We need the rounded skirt for one rear corner of an indoor baggage vehicle. It protects the corner and holds a signal lamp that people must see from behind and from the side.

Datum: the outer plane of the tail, the outer plane of the side, and the ground. The vehicle's corner has a 100 mm outer radius. The tail skirt stops 111 mm from the side plane; the removable side skirt stops 139 mm from the tail plane. Visible seams should be 1 mm. The floor plate follows the inside of the corner, 23 to 25.3 high. A cover begins at 91 above, and 20 mm must stay free below.

The lamp's curved lens shows a round-ended band 16 mm high, centred 55 high. It spans 64° of the corner, its middle 48° round from straight back. Its flange, 26 high, is bonded from inside.

One strip of 2.28 mm S235, 69 mm high, is cut flat and then rolled to the 100 mm outer radius. Short flats finish it, 10 mm on the tail and 38 mm along the side, and bring each end to its 1 mm seam.

The lamp's opening is the main feature. Over 64° at 100 mm radius it is 112 mm long, with ends of 8 mm radius. It lies wholly within the curve, from 16° to 80°, so the lens meets one constant radius. Its walls stand square to the skirt all along. The lens flange overlaps the opening by 5 mm above and below, which is the bonding face, and the strip reaches well past it both ways.

Welding the corner to the floor plate's rounded edge holds its shape, so it needs no flange of its own. It is powder coated with the rest of the tub.

The model, in CadQuery:

```python
"""Near tail corner. The tail's outer plane is x = 620, the side's is y = -420, and the ground is z = 0."""

import math
import cadquery as cq

SKIRT_T = 2.28
SIDES = (1, -1)
SKIRT_Y = 420
SKIRT_TOP = 90
CORNER_R, TAIL_X = 100, 620
SIDE_TO = 482
TAIL_SEAM_Y = 310
FLOOR_Z = 23
SKIRT_LOW = FLOOR_Z - SKIRT_T
LAMP_Z = 55
LAMP_H = 16
LAMP_SWEEP = 64
TAIL_LAMP = 48


def lamp_window():
    """The slot for a lens, square to the skirt all along."""
    end = LAMP_SWEEP / 2 - math.degrees(LAMP_H / 2 / CORNER_R)
    window = (
        cq.Workplane("XZ")
        .moveTo(CORNER_R, 0)
        .rect(12, LAMP_H)
        .revolve(2 * end, (0, 0), (0, 1))
        .rotate((0, 0, 0), (0, 0, 1), -end)
    )
    round_end = cq.Workplane("YZ").workplane(offset=CORNER_R - 5).circle(LAMP_H / 2).extrude(10)
    for s in SIDES:
        window = window.union(round_end.rotate((0, 0, 0), (0, 0, 1), s * end))
    return window


def make_near_tail_corner():
    bend_x, bend_y = TAIL_X - CORNER_R, CORNER_R - SKIRT_Y
    corner = (
        cq.Workplane("XY")
        .workplane(offset=SKIRT_LOW)
        .moveTo(TAIL_X, -TAIL_SEAM_Y)
        .lineTo(TAIL_X, bend_y)
        .tangentArcPoint((bend_x, -SKIRT_Y), relative=False)
        .lineTo(SIDE_TO, -SKIRT_Y)
        .lineTo(SIDE_TO, SKIRT_T - SKIRT_Y)
        .lineTo(bend_x, SKIRT_T - SKIRT_Y)
        .tangentArcPoint((TAIL_X - SKIRT_T, bend_y), relative=False)
        .lineTo(TAIL_X - SKIRT_T, -TAIL_SEAM_Y)
        .close()
        .extrude(SKIRT_TOP - SKIRT_LOW)
    )
    lamp = lamp_window().rotate((0, 0, 0), (0, 0, 1), -TAIL_LAMP).translate((bend_x, bend_y, LAMP_Z))
    return corner.cut(lamp)


result = make_near_tail_corner()
```
